A ceiling fan must come out from above, motor and wheel together as balanced. Design the piece between the motor and its seat.

Everything is centred on the fan's axis. The motor's foot has four M6 threads, 15 mm deep, facing down on a 70 mm circle, at 45° to the seat's sides. Its rotor flange, higher up, is 134 mm across. The seat is flat and firm over a width of 102 mm. It has four M6 threads in a rectangle of 70 x 160 mm, the 160 along the seat, and 12 mm clearance holes under the motor's threads. The wheel has 12 mm tool holes above the seat's four threads.

Raise the motor by 3 mm. Motor and wheel weigh 4.8 kg and turn at 1300 rpm, with 3 mm between wheel and inlet ring. Air reaches 40 °C and 80% humidity. Yearly need: 3,000.

The motor's threads face down, out of reach once the fan is in the box. So this plate stays on the motor and offers four outer holes, reached from above. They lie √(35² + 80²) = 87 mm from the axis, where a 10 mm screw head clears the rotor flange by 87 - 5 - 67 = 15 mm, under the wheel's tool holes.

It is a flat piece of galvanised steel DX51D, laser cut, 3 mm thick as asked. An M6 x 12 screw from below keeps 12 - 3 = 9 mm in the motor's thread. The heads of these screws drop into the seat's clearance holes, so the plate lies flat.

All eight holes are 7 mm. Each of the two joints can then shift by 0.5 mm, together 1 mm of the 3 mm gap at the inlet ring. The outline of 100 x 190 mm stays on the firm part of the seat.

CAD program (build123d, mm):

```python
"""Motor plate. Stays on the motor, and is screwed to the seat from above."""

from build123d import *

CLEAR = {2.2: 2.8, 3: 3.6, 4: 4.8, 5: 5.8, 6: 7, 10: 10.5}
L = 1175
MOUNT_L = 190
MOUNT_W = 100
MOUNT_T = 3
MOUNT_PITCH = (70, 160)
MOTOR_PCD = 70
MOTOR_HOLES = PolarLocations(MOTOR_PCD / 2, 4, 45).locations
MOUNT_HOLES = GridLocations(*MOUNT_PITCH, 2, 2).locations


def pierce(plane, places, d):
    """Round holes through all, square to the plane, in the piece being built."""
    with BuildSketch(plane) as holes:
        with Locations(*places):
            Circle(d / 2)
    extrude(holes.sketch, amount=L, both=True, mode=Mode.SUBTRACT)


with BuildPart() as plate:
    with BuildSketch():
        RectangleRounded(MOUNT_W, MOUNT_L, 10)
    extrude(amount=MOUNT_T)
    pierce(Plane.XY, MOTOR_HOLES + MOUNT_HOLES, CLEAR[6])

result = plate.part
```
